Keep hands and loose cables out of a lift's belt drive, and belt dust in: one cover per robot, 500 a year. Positions run from the robot's centre, heights from the base plate. Four pulleys of 68 mm stand at (±145, ±145) up to 36 mm. Through the cover rise four nuts of 58 mm above them, with two flats 44 mm apart, a shaft screw with an 18 mm washer at (150, 68), an idler bolt with a 21 mm washer at (69, 102) that shifts 12 mm, and a cable at (−85, 6). Keys must reach four screws at (±19, ±19). Standoffs, 40 mm high with M4 threads, stand at (±66, ±150). Outside, 32 mm posts at (±80, ±203) run up and down, and their 54 mm flanges are 8 mm high. The lowered lift stops at 55 mm, and rises 60 mm from there. Under the cover, the pulleys' housings have 87 mm flanges 6 mm high, the idler's jack screw and its lock nut lie 9 mm up at y = 102, between x = 82 and 112, and the base plate has four windows, the largest 96 x 160 mm.

The cover needs a flat top and four sides, with no load but a hand. ABS sheet of 3 mm, laser cut and bent hot, gives that without a mould, and it can't short a loose cable.

The top rests on the standoffs, 4 mm above the pulleys, and ends at 43 mm, well under the lowered lift. The cover measures 370 mm each way. Its inner faces at 182 mm clear the pulleys by 3 mm, and its outer ones at 185 mm clear the posts by 2 mm. The skirts hang to 4 mm above the base plate, with notches over the flanges.

The four skirts bend at 4 mm inside radius on a flat of 356 mm and aren't joined, which saves gluing. The corners stay open by 5.7 mm. The pulleys turn 16 mm behind, and ISO 13857 asks for 10 mm behind so wide a slot. Bends of 6 mm would open the corners to 8.5 mm and let a finger in: that asks for 80 mm, and the pulleys would turn 14 mm behind. Skirts that end 9 mm above the base plate, clear of all flanges, would fail alike, so they hang to 4 mm. Notches up to 9 mm pass over the flanges: 50 mm wide at ±145 in all four skirts, and 44 mm wide at ±80 in the two beside the posts. The flanges fill them but for gaps of about 3 mm at most.

Openings follow what passes: 61 mm round each nut, 22 mm for shaft screw and cable, and a slot 25 mm wide for the idler's bolt and washer. The slot is 37 mm long, so the washer leaves 8 mm open at each end, and up to 14 mm at one end when the idler has shifted. The idler and the belt run just below, so a finger gets in: a plate of the same sheet, 64 x 40 mm with a 15 mm hole for the bolt's head, must be taped over the slot, and taped on afresh whenever the belt has been tightened. The bolt can be reached with the cover on, but the jack screw's lock nut can't. To tighten the belt, raise the empty lift by its 60 mm and switch the robot off. The brake holds the lift only through the belt, so a slack belt can let it sink onto the hands: first put a forked block, 59 mm high, round the 20 mm stem of each post, between its flange and its shoulder. Then take out the cover's four screws and slide it up.

The nuts' holes end 2.5 mm from the bends, and the heat would warp them, so they are milled after bending, with the cover held in a jig by its four screw holes. At the nuts' flats the gap opens to 8.5 mm and shuts to 1.5 mm as they turn, which can pinch a fingertip: the nuts' designer is asked for full round flanges of 58 mm, which keep the gap at 1.5 mm all round.

Belt dust falls through the base plate's four open windows. The plate's designer is asked to close them with self-adhesive film on the upper face, 10 mm wider than each window all round, with a 22 mm hole for the cable at (−85, 6).

The model, in CadQuery:

```python
"""Belt cover. Its underside lies on z = 0, 40 above the base plate, and a skirt hangs from each of its four sides."""

import math
import cadquery as cq


def sin(degrees):
    return math.sin(math.radians(degrees))


def cos(degrees):
    return math.cos(math.radians(degrees))


def polar(radius, angles):
    return [(radius * cos(a), radius * sin(a)) for a in angles]


def pair(x, y):
    return [(x, -y), (x, y)]


def four(x, y):
    return pair(-x, y) + pair(x, y)


WALL = 3
ACCESS_PCD = 410
BASE_Z = 132
BASE_T = 12
BASE_TOP = BASE_Z + BASE_T
LIFT_SCREWS = polar(ACCESS_PCD / 2, (45, 315, 225, 135))  # in the order in which the belt passes them
NUT_FLANGE_D = 58
LIFT_BOX_AT = (150, 68)
IDLER_AT = (69.1, 102)
IDLER_TRAVEL = 12
BELT_COVER_FLAT, BELT_COVER_R, BELT_COVER_LOW, BELT_STANDOFF = 356, 4, 148, 40  # the skirts end 148 above the floor, 4 above the base plate
GUIDES, GUIDE_NOTCH, HOUSING_NOTCH, NOTCH_TOP = four(80, 203), 44, 50, 153  # notches over the flanges of posts and housings, up to 9 above the base plate
BELT_COVER_Z, BELT_COVER_SCREWS = BASE_TOP + BELT_STANDOFF, four(66, 150)
CAMERA_SCREWS = four(19, 19)


def rounded_block(bottom, top, radius):
    """A block as wide as the flat, its two upper edges along y rounded just outside the flat."""
    return (
        cq.Workplane("XY", origin=(0, 0, bottom))
        .box(BELT_COVER_FLAT + 2 * radius, BELT_COVER_FLAT, top - bottom, centered=(True, True, False))
        .edges("|Y and >Z")
        .fillet(radius)
    )


def belt_cover_openings():
    return (
        cq.Workplane("XY")
        .pushPoints(LIFT_SCREWS)
        .circle(NUT_FLANGE_D / 2 + 1.5)  # milled after bending, whose heat would warp these holes
        .pushPoints([LIFT_BOX_AT])  # shaft end screw
        .circle(22 / 2)
        .pushPoints([IDLER_AT])  # the idler's bolt is reached with the cover on
        .slot2D(IDLER_TRAVEL + 25, 25)
        .pushPoints([(-85, 6)])  # the rack camera's cable
        .circle(22 / 2)
        .pushPoints(CAMERA_SCREWS)  # a key reaches the floor camera's screws
        .circle(9 / 2)
        .pushPoints(BELT_COVER_SCREWS)
        .circle(4.5 / 2)
        .extrude(WALL)
    )


low = BELT_COVER_LOW - BELT_COVER_Z
strip = rounded_block(low, WALL, BELT_COVER_R + WALL).cut(rounded_block(low, 0, BELT_COVER_R))

notch_height = NOTCH_TOP - BELT_COVER_LOW
notches = (  # notches in the skirts
    cq.Workplane("XY", origin=(0, 0, low))
    .pushPoints(LIFT_SCREWS)  # the housings' flanges pass under two skirts each
    .rect(HOUSING_NOTCH, 2 * HOUSING_NOTCH)
    .extrude(notch_height)
    .pushPoints(LIFT_SCREWS)
    .rect(2 * HOUSING_NOTCH, HOUSING_NOTCH)
    .extrude(notch_height)
    .pushPoints(GUIDES)
    .rect(GUIDE_NOTCH, GUIDE_NOTCH)
    .extrude(notch_height)
)

cover = (
    strip.union(strip.rotate((0, 0, 0), (0, 0, 1), 90))
    .cut(belt_cover_openings())
    .cut(notches)
)

result = cover
```
